Each robot has three belt rollers that overhang from a plate on fixed axles, which makes 600 axles a year. Measured from the plate's face, two sealed 6001 bearings (12 mm bore, 8 mm wide, inner ring 17.1 mm across) sit at 6 to 14 mm and 22 to 30 mm inside the roller. The roller's 28 mm bore begins 1.5 mm from the plate. The plate has a 10 mm hole, at least 3 mm deep, and an M6 screw comes through it from behind; for one of the three rollers, the one with its belt at 20.5 mm, the hole is a slot through the 12 mm plate, 10.8 mm wide and 18 mm long, along the belt's pull. There the screw first passes through a block behind the plate, which a jack screw pushes against the pull to tighten the belt. In a hard stop the belt pulls sideways with up to 2.5 kN at 15 mm from the face, or 2.3 kN at 20.5 mm. The bearings must be removable from the free end.

An overhung axle is weakest where it leaves its collar. At 6 mm from the plate the second case gives 2,300 × 14.5 ≈ 33 N m. On a 12 mm shaft with an M6 thread inside, that is about 210 MPa, so I choose C45 over mild steel.

A foot 24 mm across spreads the load on the plate and still clears the roller's bore. Tilting about its edge pulls the M6 screw with 47 / 0.012 ≈ 3.9 kN, well below its preload. A foot 2 mm thick would be too weak for this: 3.9 kN at its edge, 3.85 mm outside the collar, is 15 N m, or about 1,300 MPa across a 17.6 mm chord, far beyond C45. So the foot is 5 mm thick, which brings this to about 210 MPa and leaves 1 mm to the bearing. A pilot 2.5 mm long centres the axle in the 10 mm hole. In the slot it can't stop the axle along the pull, and the M6 screw's friction, about 0.15 × 9 ≈ 1.4 kN with a class 8.8 screw, falls short of 2.3 kN. The jack screw holds only the block, so the other 0.9 kN would bend the M6 screw over the 9.5 mm between block and pilot: 0.9 × 9.5 / 2 ≈ 4.3 N m, or about 400 MPa on top of 450 MPa from the preload, where class 8.8 yields at 640 MPa. There the M6 screw must be class 12.9, tightened with 16 N m to about 16 kN, which holds 0.15 × 16 ≈ 2.4 kN. That is a thin margin, so the jack screw must also stay tight against its block.

The 16.3 mm collar touches only the bearing's inner ring. An M5 thread in the nose takes a screw and washer to keep the bearings on. Everything is turned from bar, with the pilot made in a second chucking.

The model, in OpenSCAD:

```openscad
// Idler axle. Drawn onto its foot by an M6 screw from behind; an M5 screw in its nose keeps the bearings on.

$fn = 96;
eps = 0.01;

PITCH = [[3, 0.5], [4, 0.7], [5, 0.8], [6, 1], [8, 1.25], [16, 2]];
LEAD = 0.5;  // lead-in chamfer
IDLER_BEARING = [12, 17.1, 28, 8];
AXLE_COLLAR = 6;
AXLE_GAP = 8;
AXLE_PILOT = [10, 2.5];
AXLE_FOOT = [24, 5];  // the foot ends 1 mm short of the bearing
AXLE_L = AXLE_COLLAR + AXLE_GAP + 2 * IDLER_BEARING[3];

// A blind tapped hole, drilled two pitches deeper. It goes down from z = 0.
module tap(m, depth) {
    pitch = lookup(m, PITCH);
    core = m - pitch;
    deep = depth + 2 * pitch;
    rotate_extrude()
        polygon([
            [0, eps], [m / 2, eps], [m / 2, -depth], [core / 2, -depth],
            [core / 2, -deep], [0, -deep - 0.3 * core],
        ]);
}

r = IDLER_BEARING[0] / 2;
collar = IDLER_BEARING[1] / 2 - 0.4;
pilot = AXLE_PILOT[0] / 2 - 0.03;
foot = AXLE_FOOT[0];
t = AXLE_FOOT[1];

difference() {
    rotate_extrude()
        polygon([
            [0, -AXLE_PILOT[1]], [pilot - LEAD, -AXLE_PILOT[1]], [pilot, LEAD - AXLE_PILOT[1]],
            [pilot, 0], [foot / 2, 0], [foot / 2, t],
            [collar, t], [collar, AXLE_COLLAR], [r, AXLE_COLLAR],
            [r, AXLE_L - LEAD], [r - LEAD, AXLE_L], [0, AXLE_L],
        ]);
    translate([0, 0, -AXLE_PILOT[1]]) rotate([180, 0, 0]) tap(6, 10);
    translate([0, 0, AXLE_L]) tap(5, 8.5);
}
```
